This panel closes the front of an electronic swing handle and houses its folded lever. Heights y run from the handle's lower end, z from the case's back.

- Case: 38 mm wide, round-ended; rim at z 24, face crowned to z 38. The cover ends at y 203.8, against a light ring 20 mm across, centred at y 205, with a 23.2 mm flange up to z 30.4.
- Housing lips: 1 x 1.2 mm, x ±17.5, y 25 to 198.
- Lever: 26 mm wide, y 35 to 154, underside z 28; it needs 0.5 mm of overtravel.
- Its catch, 11.7 mm wide with a 6.2 mm tip, passes inward at y 37.5 to 42.7.
- Spindle at y 155.5: head 26.1 mm, underside z 24.4; shoulder 19 mm.
- Tapping screws 2.9 mm from behind, tips at z 31: (±10.5, 16), (±12, 172). Board top z 22.
- USB-C socket on the board at the lower end; plug 12.35 x 6.5 mm.
- About 100 N sideways on the lever's end.
- UL 94 V-0, 50 °C, 12,000 a year.

The cover has to be stiff, flame-retardant and full of detail on both sides, which suits injection moulding in PA6-GF30 V0. The outer walls are 2 mm, with 0.6° draft.

The lever's pocket leaves 0.5 mm each side, and its floor at z 27.5 gives the 0.5 mm of overtravel. Round the spindle the floor drops into a well at z 24.1, 0.3 mm clear of the head, with a 19.6 mm hole for the shoulder.

The catch slot is 12.4 mm wide. That is closer to the catch than the pocket is to the lever, so it centres the lever first and shares a sideways push with the pocket walls. A 45° lead-in, 1.2 mm deep, helps the catch find it.

Four bosses reach down to the board and clamp it as the screws tighten. The USB opening is a notch in the rim, so the mould needs no slide. Behind it a cross wall runs down to the board and closes round the socket, which keeps a wire out of the case.

The model, in FreeCAD:

```python
"""Front cover."""

import math
import FreeCAD as App
import Part
from FreeCAD import Vector

LENGTH, WIDTH, HEIGHT = 240, 38, 38
FRONT_Z = 24
WALL = 2
RIB = 1.6
DRAFT = 0.6
CROWN_Y, ALONG_R, ACROSS_R = 116, 1300, 90
BEVEL, BEVEL_R = 3.6, 1.2
COVER_LIP_Y = (25, 198)
LIP_H = 1.2
BUTTON_Y = 205
RING_D = 20
DISH_D = 27.4
DISH_DEPTH = 1.8
BAND = 2.4
RING_SEAT_Z = 30.4
PIVOT_Y = 155.5
LEVER_W = 26
POCKET_GAP = 0.4
LEVER_TIP = 35
LEVER_CORNER = 2.5
POCKET_EDGE = 0.5
POCKET_Z = 27.5
WELL_Z = 24.4
SHOULDER_D = 19
END_PLAY = 0.3
BEARING_D = SHOULDER_D + 0.6
SLOT_W, SLOT_Y = 12.4, (35.2, 43.4)  # centres the catch before the lever reaches its pocket
BOARD_Z = 20.4
BOARD_T = 1.6
BOARD_TOP = BOARD_Z + BOARD_T
USB_W, USB_H, USB_Z, USB_DEPTH = 13, 7.2, BOARD_TOP + 1.6, 5  # takes a USB-C plug's body of 12.35 x 6.5
USB_SHELL_W, USB_SHELL_H, BULKHEAD_Y = 9.3, 3.5, (4.5, 6.2)  # a wall closes round the socket
BOSS_D = 6.2
PILOT_D = 2.4


def pair(x, y):
    return [(-x, y), (x, y)]


COVER_SCREWS = pair(10.5, 16) + pair(12, 172)


def narrowing(z0, z1, angle=DRAFT):
    """How far a drafted wall leans in between two heights."""
    return abs(z1 - z0) * math.tan(math.radians(angle))


def block(width, ys, z0, z1, xs=(0,), angle=DRAFT):
    """A drafted pad or pocket between two heights y, full size on z0."""
    pads = []
    for x in xs:
        wires = []
        for z, by in ((z0, 0), (z1, -narrowing(z0, z1, angle))):
            half = width / 2 + by
            near, far = grown(ys, by)
            corners = [(x - half, near), (x + half, near), (x + half, far), (x - half, far), (x - half, near)]
            wires.append(Part.makePolygon([Vector(cx, cy, z) for cx, cy in corners]))
        pads.append(Part.makeLoft(wires, True, True))
    return Part.makeCompound(pads)


def boss(points, d, z0, z1):
    """Drafted round bosses or bores, full size on z0."""
    direction = Vector(0, 0, 1 if z1 > z0 else -1)
    tip = d / 2 - narrowing(z0, z1)
    return Part.makeCompound(
        [Part.makeCone(d / 2, tip, abs(z1 - z0), Vector(x, y, z0), direction) for x, y in points]
    )


def rounded(arcs, z0, z1):
    """A drafted solid, full size on z0. Lines join its arcs, given as x, y, radius and two angles."""
    wires = []
    for z, inset in ((z0, 0), (z1, narrowing(z0, z1))):
        curves = [Part.makeCircle(r - inset, Vector(x, y, z), Vector(0, 0, 1), a, b) for x, y, r, a, b in arcs]
        edges = []
        for curve, following in zip(curves, curves[1:] + curves[:1]):
            start = curve.valueAt(curve.LastParameter)
            end = following.valueAt(following.FirstParameter)
            edges += [curve, Part.makeLine(start, end)]
        wires.append(Part.Wire(edges))
    return Part.makeLoft(wires, True, True)


def grown(ys, by):
    return ys[0] - by, ys[1] + by


def face_z(y, x=0):
    return HEIGHT - (y - CROWN_Y) ** 2 / (2 * ALONG_R) - x**2 / (2 * ACROSS_R)


def crown(depth=0):
    """All that lies behind the face, lowered by depth. The face is crowned along and across."""
    x, y = WIDTH, 0.6 * LENGTH
    # both crowns are parabolas: the middle poles rise as far as the outer ones drop
    rise_x, rise_y = x**2 / (2 * ACROSS_R), y**2 / (2 * ALONG_R)
    poles = [
        [
            Vector(i * x, CROWN_Y + j * y, HEIGHT - depth + (1 - 2 * abs(i)) * rise_x + (1 - 2 * abs(j)) * rise_y)
            for j in (-1, 0, 1)
        ]
        for i in (-1, 0, 1)
    ]
    surface = Part.BSplineSurface()
    surface.buildFromPolesMultsKnots(poles, (3, 3), (3, 3), (0, 1), (0, 1), False, False, 2, 2)
    return surface.toShape().extrude(Vector(0, 0, -2 * HEIGHT))


def dish(depth=0):
    """The shallow cone round the button, square to the face."""
    slope = DISH_DEPTH / (DISH_D - RING_D) * 2
    tilt = (BUTTON_Y - CROWN_Y) / ALONG_R
    normal = Vector(0, math.sin(tilt), math.cos(tilt))
    base = Vector(0, BUTTON_Y, face_z(BUTTON_Y)) - normal * (DISH_DEPTH + slope + depth)
    return Part.makeCone(RING_D / 2 - 1, RING_D / 2 + 5, 6 * slope, base, normal)


def rim(body):
    """The long edges round the face, not those of the open back."""
    edges = [e for e in body.Edges if e.Length > WIDTH / 2 and e.CenterOfMass.z > FRONT_Z + 1]
    # the upper end comes first: the bevel's seam lies there
    return sorted(edges, key=lambda e: -e.CenterOfMass.y)


def skin(inset=0):
    """The crowned and bevelled front, or the room under it."""
    r = WIDTH / 2 - inset
    ends = [(0, LENGTH - WIDTH / 2, r, 0, 180), (0, WIDTH / 2, r, 180, 360)]
    body = rounded(ends, FRONT_Z, HEIGHT + 1).common(crown(inset))
    body = body.makeChamfer(BEVEL - 0.6 * inset, rim(body))
    if not inset:
        body = body.makeFillet(BEVEL_R, rim(body))
    return body.cut(dish(inset))


def pocket(more, z0, z1):
    """The lever and its round head, with room round them."""
    x, y, r = LEVER_W / 2 - LEVER_CORNER, LEVER_TIP + LEVER_CORNER, LEVER_CORNER + more
    return rounded(
        [(0, PIVOT_Y, LEVER_W / 2 + more, 0, 180), (-x, y, r, 180, 270), (x, y, r, 270, 360)], z0, z1
    )


def bulkhead():
    """The wall that shuts the USB port off from the inside."""
    spread = 2 * (HEIGHT - FRONT_Z) * math.tan(math.radians(DRAFT))
    notch = block(
        USB_W - 3 + spread, grown((-BULKHEAD_Y[0], BULKHEAD_Y[0]), spread / 2), FRONT_Z, HEIGHT
    )
    return block(2 * WIDTH, (-WIDTH, BULKHEAD_Y[1]), HEIGHT, FRONT_Z).cut(notch)


def is_pocket_mouth(edge):
    """The edges where the lever's pocket opens in the face."""
    p = edge.valueAt(edge.getParameterByLength(edge.Length / 2))
    return (
        abs(p.x) < LEVER_W / 2 + 1
        and LEVER_TIP - 2 < p.y < PIVOT_Y + LEVER_W / 2 + 2
        and abs(p.z - face_z(p.y, p.x)) < 0.1
    )


axis = [(0, PIVOT_Y)]
button = [(0, BUTTON_Y)]

# pocket walls, bulkhead, the ring's seat and screw bosses, all ending within the wall
inside = (
    pocket(POCKET_GAP + RIB + 0.2, HEIGHT, POCKET_Z - 1.8)
    .fuse(bulkhead())
    .fuse(boss(button, RING_D + 2 * RIB + 0.3, HEIGHT, RING_SEAT_Z))
    .fuse(boss(COVER_SCREWS, BOSS_D, HEIGHT, BOARD_TOP))
    .common(skin(WALL / 2))
)

cover = (
    skin()
    .cut(skin(WALL))
    .fuse(inside)
    .fuse(boss(COVER_SCREWS, BOSS_D - 0.2, FRONT_Z + 1, BOARD_TOP))
)
for x, y in COVER_SCREWS:
    cover = cover.cut(boss([(x, y)], PILOT_D + 0.1, BOARD_TOP, face_z(y) - 2.2))
cover = cover.cut(boss(button, RING_D + 0.3, HEIGHT, FRONT_Z))
cover = cover.common(block(2 * WIDTH, (-5, BUTTON_Y - BAND / 2), FRONT_Z - 6, HEIGHT + 2))

cover = cover.fuse(boss(axis, LEVER_W + 2 * (POCKET_GAP + RIB) - 0.1, POCKET_Z, WELL_Z - RIB))
cover = cover.cut(pocket(POCKET_GAP + 0.1, HEIGHT, POCKET_Z))
cover = cover.makeFillet(POCKET_EDGE, [e for e in cover.Edges if is_pocket_mouth(e)])
cover = cover.cut(boss(axis, LEVER_W + 2 * POCKET_GAP - 0.08, POCKET_Z, WELL_Z - END_PLAY))  # well for the spindle's head
cover = cover.cut(Part.makeCylinder(BEARING_D / 2, RIB, Vector(0, PIVOT_Y, WELL_Z - RIB)))

# slot for the catch, and its lead-in
slot_r = 0.8
slot_x = SLOT_W / 2 - slot_r
slot_y0, slot_y1 = grown(SLOT_Y, -slot_r)
slot = rounded(
    [
        (slot_x, slot_y1, slot_r, 0, 90),
        (-slot_x, slot_y1, slot_r, 90, 180),
        (-slot_x, slot_y0, slot_r, 180, 270),
        (slot_x, slot_y0, slot_r, 270, 360),
    ],
    POCKET_Z,
    FRONT_Z,
)
cover = cover.cut(slot)
cover = cover.cut(block(SLOT_W + 2, (SLOT_Y[0] - 0.2, SLOT_Y[1] + 0.6), POCKET_Z, POCKET_Z - 1.2, angle=45))

# grooves for the lips
lip_x = WIDTH / 2 - WALL + 0.5
cover = cover.cut(block(1 + 2 * 0.15, grown(COVER_LIP_Y, 0.15), FRONT_Z, FRONT_Z + LIP_H + 0.15, xs=(-lip_x, lip_x)))

# USB port
cover = cover.cut(block(USB_W, (-WIDTH, USB_DEPTH), FRONT_Z - 0.1, USB_Z + USB_H / 2, angle=3))
cover = cover.fuse(block(USB_W + 0.4, (USB_DEPTH, BULKHEAD_Y[1] - 0.15), FRONT_Z, BOARD_TOP + 0.1))  # the wall goes on down to the board
cover = cover.cut(block(USB_SHELL_W, grown(BULKHEAD_Y, 0.5), BOARD_TOP, BOARD_TOP + USB_SHELL_H))

result = cover.removeSplitter()
Part.show(result)
```
